At each end of our 50 kg robot a sheet-metal beam carries a brush. People will grab that beam to lift one end, so it needs a grip that stands 250 N upward in the middle, and double that for a jerk.

The beam's top is flat, 3 mm thick, with two 5.5 mm holes 116 mm apart along the beam. M5 x 10 screws come up from below. Measured from the line through the holes, a hood begins 69 mm to one side, and the robot's body with its plugs lies more than 60 mm to the other. At one end of the robot a flexible 10 mm water tube also rises on the body's side, about 30 mm from the line; it can be pushed aside. A water hose crosses above, so stay under 60 mm in height. A gloved hand must fit. Wet, in sunlight; 400 a year.

With nothing rigid close on either side, a plain U standing upright is enough. I bend it from 8 mm stainless 304 rod with two 12 mm bends and powder-coat it. The ends are tapped M5, 10 mm deep; 7 mm of each screw is left above the sheet.

The legs are 116 mm apart, as the holes ask. The grip's centre is 44 mm above the beam, which gives a gloved hand 40 mm underneath and keeps the top at 48 mm, below the hose.

For the worst case I take the grip as a bar that rests freely on its legs, with 500 N spread over a hand 80 mm wide: 250 N × (58 - 20) mm = 9.5 N m. An 8 mm rod has 50 mm³, so that is 190 MPa, just below the 205 MPa or so at which 304 yields. The stiff corners bring the real value lower.

The part in OpenSCAD (millimetres):

```openscad
// Brush handle.

$fn = 96;

BRUSH_HANDLE_ROD = 8;
BRUSH_HANDLE_BEND = 12;
BRUSH_HANDLE_THREAD = 5;
BRUSH_HANDLE_DEPTH = 10;
BRUSH_HANDLE_SPAN = 116;
BRUSH_HANDLE_HIGH = 44;
PITCH = 0.8;  // M5
eps = 0.01;

// The room of a blind tapped hole from z = 0 down: thread, three pitches of core hole, and the drill's point.
module tapped(d, depth) {
    core = d - PITCH;
    floor_z = -depth - 3 * PITCH;
    rotate_extrude()
        polygon([
            [0, eps],
            [d / 2, eps],
            [d / 2, -depth],
            [core / 2, -depth],
            [core / 2, floor_z],
            [0, floor_z - 0.3 * core]
        ]);
}

// An upright leg and the bend at its top, on the +x side.
module leg(span, high, rod, bend) {
    translate([span / 2, 0, 0])
        cylinder(d = rod, h = high - bend + eps);
    translate([span / 2 - bend, 0, high - bend])
        rotate([90, 0, 0])
            rotate_extrude(angle = 90)
                translate([bend, 0])
                    circle(d = rod);
}

module make_handle(span, high, rod, bend, thread, depth) {
    difference() {
        union() {
            for (a = [0, 180])
                rotate([0, 0, a])
                    leg(span, high, rod, bend);
            translate([0, 0, high])
                rotate([0, 90, 0])
                    cylinder(d = rod, h = span - 2 * bend + 2 * eps, center = true);
        }
        for (s = [-1, 1])
            translate([s * span / 2, 0, 0])
                rotate([180, 0, 0])
                    tapped(thread, depth);
    }
}

make_handle(BRUSH_HANDLE_SPAN, BRUSH_HANDLE_HIGH, BRUSH_HANDLE_ROD,
            BRUSH_HANDLE_BEND, BRUSH_HANDLE_THREAD, BRUSH_HANDLE_DEPTH);
```
